Inside a small normally closed limit switch for vacuum, one loose metal part joins two contact pins. The pins stand 4.8 mm apart, with 0.8 mm shanks and 2.2 mm heads. A spring of 2.2 mm outside diameter and 0.25 wire presses the part up against the undersides of both heads with 1 N. When the switch is struck, an insulating pusher on the centre line drives it down, away from the heads, by up to 1.8 mm.

The pusher has a 2.3 mm shoulder that bears on the part and a 1.4 mm tail that passes down through it into the spring. The two heads may differ in height by 0.3 mm, yet both must make contact. The part must never touch a shank. The signal is 5 V at 5 mA, the bake 150 °C. 360 a year.

A ring works however it turns on the pusher, so nothing has to keep it in line with the two pins. It is turned from phosphor bronze, parted off, ground on the parted face and gold-plated, because 5 mA at 5 V will not break through an oxide skin.

The outside diameter sits between two limits. The heads begin 1.3 mm from the centre and the shanks 2.0 mm. At 3.3 mm diameter the ring reaches 1.65 mm, so it laps each head by 0.35 mm and clears each shank by the same amount when centred.

The bore is 1.5 mm on a 1.4 mm tail. With a thickness of only 0.8 mm, that play lets the ring tilt by about 6.5°. This is just enough for heads that differ by 0.3 mm: over the 2.9 mm from the lower head's inner edge to the ring's far rim they ask for 5.9°. The bore is also small enough for the pusher's shoulder and the spring to bear on the ring's faces.

The part in CadQuery (millimetres):

```python
"""Switch bridge. The spring holds it under the heads of the two contacts. It rocks on the pusher's tail, and so meets both though they differ by 0.3.
It passes 0.35 clear of their shanks, so the switch opens however it lies."""

import cadquery as cq

BRIDGE_D, BRIDGE_BORE, BRIDGE_T = 3.3, 1.5, 0.8

result = (
    cq.Workplane("XY")
    .circle(BRIDGE_D / 2)
    .extrude(BRIDGE_T)
    .edges()
    .chamfer(0.05)
    .faces("<Z")
    .workplane()
    .hole(BRIDGE_BORE)
)
```
